- Drives water down a duct when it turns clockwise, seen from the motor above it. It also has to push well in reverse.
- Datum: the motor's shoulder, z = 0, with the shaft pointing down.
- Shaft: 5 mm, 15 mm long, with a flat 2 mm from its axis. An M5 lock nut, 6.2 mm high, holds the propeller.
- Duct bore: 50 mm. Fixed vanes begin at -10, outside a 14 mm well for the nut.
- Motor: 0.15 N m and 5,700 rpm at peak; about 12.5 N of thrust is wanted.
- Sea water with sand and weed.
- 100 needed a year.

At 100 a year a sintered PA12 propeller needs no mould. It is tumbled and painted, because rough blades would waste torque.

The diameter is 48.2 mm, a gap of 0.9 mm to the duct. Four blades have a true pitch of 42 mm, so their angle falls from 34 degrees at 10 mm radius to about 16 at the tip. Chord grows from 7.5 to 19 mm and thickness falls from 2.2 to 1.2 mm. The section is a plain rounded strip, the same from both sides, so reverse works too.

The hub is 8 mm high, which leaves the nut its full height on the shaft. Its bore has a flat 7 mm long. The bore is 0.15 mm clear of the shaft all round, so an unclamped hub turns until only the shaft's edge bears on that flat. At 0.15 N m it presses with about 150 N, 1 mm from the axis. Sintered PA12 bears some 45 MPa, so the edge would dig in until a strip about 0.5 mm wide carried it, and reversing would wear the flat loose.

The nut's clamp must therefore carry the torque. At a friction of 0.15 and a mean radius of 4 mm, the motor's shoulder needs 250 N for that. Tightened 0.5 N m beyond its own drag, the nut gives about 500 N, or some 33 MPa under its face. PA12 creeps, so the nut is tightened again after a day.

The model, in CadQuery:

```python
"""Propeller left."""

import math
import cadquery as cq

SHAFT_D = 5
SHAFT_FLAT = 2
PROP_D = 48.2
PROP_PITCH = 42
PROP_BLADES = 4
PROP_HUB_H = 8
PROP_SECTIONS = [(4, 7.5, 2.2), (10, 10.5, 2), (17, 15.5, 1.6), (25, 19, 1.2)]  # radius, chord and thickness


def rod(d, z0, z1):
    return cq.Workplane("XY", origin=(0, 0, z0)).circle(d / 2).extrude(z1 - z0)


def shaft_flat(z0, z1, play=0.0):
    return cq.Workplane("XY", origin=(SHAFT_FLAT + play, -SHAFT_D, z0)).box(
        SHAFT_D, 2 * SHAFT_D, z1 - z0, centered=False
    )


def make_propeller_right():
    """z = 0 lies on the motor's seat, and the blades below it"""
    sections = [
        cq.Workplane("YZ", origin=(radius, 0, -PROP_HUB_H / 2))
        .slot2D(chord, thickness, math.degrees(math.atan2(PROP_PITCH, 2 * math.pi * radius)))
        .val()
        for radius, chord, thickness in PROP_SECTIONS
    ]
    blade = cq.Workplane(obj=cq.Solid.makeLoft(sections)).intersect(rod(PROP_D, -PROP_HUB_H - 2, 2))
    propeller = (
        cq.Workplane("XZ")
        .polyline([(0, 0), (8, 0), (8, -2), (6, -PROP_HUB_H), (0, -PROP_HUB_H)])
        .close()
        .revolve(360, (0, 0, 0), (0, 1, 0))
    )
    for k in range(PROP_BLADES):
        propeller = propeller.union(blade.rotate((0, 0, 0), (0, 0, 1), 360 / PROP_BLADES * (k + 0.5)))
    return propeller.cut(rod(SHAFT_D + 0.3, -PROP_HUB_H, 0).cut(shaft_flat(1 - PROP_HUB_H, 0, 0.15)))


result = make_propeller_right().mirror("XZ")
```
